A long aluminium tube carries a sensor head and must bolt to a motor's turntable. Your part is the joint at the motor end. The datum is the turntable's face. It is 110 mm across, with a 50 mm bore, six M6 threads on a 94 mm circle and one 4 mm dowel on the same circle, midway between two threads and standing 5 mm proud. The tube is 76.2 mm outside, 69.8 inside, and starts 16 mm from the face; it will be welded to your part. The joint carries a bending moment of 75 N m and up to 20 N m of torque. The tube must run true to the turntable, although welding distorts things. The arm comes off now and then for service, so the screws have to be reachable from the tube's side. We make one a year.

Welding to an aluminium tube calls for the same metal, so the flange is turned from 6061-T6 and then drilled.

A 3 mm pilot, 0.12 mm under the 50 mm bore, centres it, and a 4.05 mm hole takes the dowel. The 12 mm disc leaves stock for skimming the seat after welding, which is what makes the tube run true.

A spigot of 69.5 mm reaches 26 mm into the tube and lines it up for the weld. A 4 mm hub of the tube's own diameter keeps the weld off the disc. The hub blends into the disc with a 3 mm radius. That ends at 41.1 mm from the axis, just short of the screw seats, which begin at 41.5.

Six M6 screws sit 6.5 mm deep, so their heads are below the surface. The 75 N m puts 4M/(nD) = 530 N on the most loaded one. The bore, 44 mm and then 60 in the spigot, saves weight.

The part in CadQuery (millimetres):

```python
"""Root flange."""

from math import cos, radians, tan
import cadquery as cq

LEAD = 0.5  # lead-in chamfer of pilots and seats
WIDE_SLIP = 0.12
POINT = 118  # drill point
REAM_STOCK, REAM_ROOM = 0.2, 1  # a reamed hole is drilled so much smaller and deeper
APERTURE = 50
PILOT_L = 3
TABLE_D = 110
TUBE_D = 76.2
FLANGE_T, FLANGE_BOLT_CIRCLE, FLANGE_SINK = 12, 94, 6.5
ROOT_BLEND, ROOT_HUB = 3, 4  # the root flange blends into the tube
SPIGOT_D, SPIGOT_L, SPIGOT_BORE, ROOT_BORE = 69.5, 30, 60, 44

PILOT_R = (APERTURE - WIDE_SLIP) / 2
BLEND_MID = ROOT_BLEND * (1 - cos(radians(45)))

flange = (
    cq.Workplane("XZ")
    .moveTo(ROOT_BORE / 2, -PILOT_L)
    .lineTo(PILOT_R - LEAD, -PILOT_L)
    .lineTo(PILOT_R, -PILOT_L + LEAD)
    .lineTo(PILOT_R, 0)
    .lineTo(TABLE_D / 2 - LEAD, 0)
    .lineTo(TABLE_D / 2, LEAD)
    .lineTo(TABLE_D / 2, FLANGE_T - LEAD)
    .lineTo(TABLE_D / 2 - LEAD, FLANGE_T)
    .lineTo(TUBE_D / 2 + ROOT_BLEND, FLANGE_T)
    .threePointArc(
        (TUBE_D / 2 + BLEND_MID, FLANGE_T + BLEND_MID),
        (TUBE_D / 2, FLANGE_T + ROOT_BLEND),
    )
    .lineTo(TUBE_D / 2, FLANGE_T + ROOT_HUB)
    .lineTo(SPIGOT_D / 2, FLANGE_T + ROOT_HUB)
    .lineTo(SPIGOT_D / 2, FLANGE_T + SPIGOT_L - 1)
    .lineTo(SPIGOT_D / 2 - 1, FLANGE_T + SPIGOT_L)
    .lineTo(SPIGOT_BORE / 2, FLANGE_T + SPIGOT_L)
    .lineTo(SPIGOT_BORE / 2, FLANGE_T)
    .lineTo(ROOT_BORE / 2, FLANGE_T)
    .close()
    .revolve(360, (0, 0, 0), (0, 1, 0))
)

# flange bolts
flange = (
    flange.copyWorkplane(cq.Workplane("XY", origin=(0, 0, FLANGE_T)))
    .polarArray(FLANGE_BOLT_CIRCLE / 2, 90, 360, 6)
    .cboreHole(6.6, 11, FLANGE_SINK)
)

# reamed slip hole for the dowel
SLIP_D, SLIP_DEPTH = 4.05, 6
drill_r = (SLIP_D - REAM_STOCK) / 2
drill_depth = SLIP_DEPTH + REAM_ROOM
slip_hole = (
    cq.Workplane("XZ", origin=(FLANGE_BOLT_CIRCLE / 2, 0, 0))
    .polyline([
        (0, 0),
        (SLIP_D / 2, 0),
        (SLIP_D / 2, SLIP_DEPTH),
        (drill_r, SLIP_DEPTH),
        (drill_r, drill_depth),
        (0, drill_depth + drill_r / tan(radians(POINT / 2))),
    ])
    .close()
    .revolve(360, (0, 0, 0), (0, 1, 0))
)

result = flange.cut(slip_hole)
```
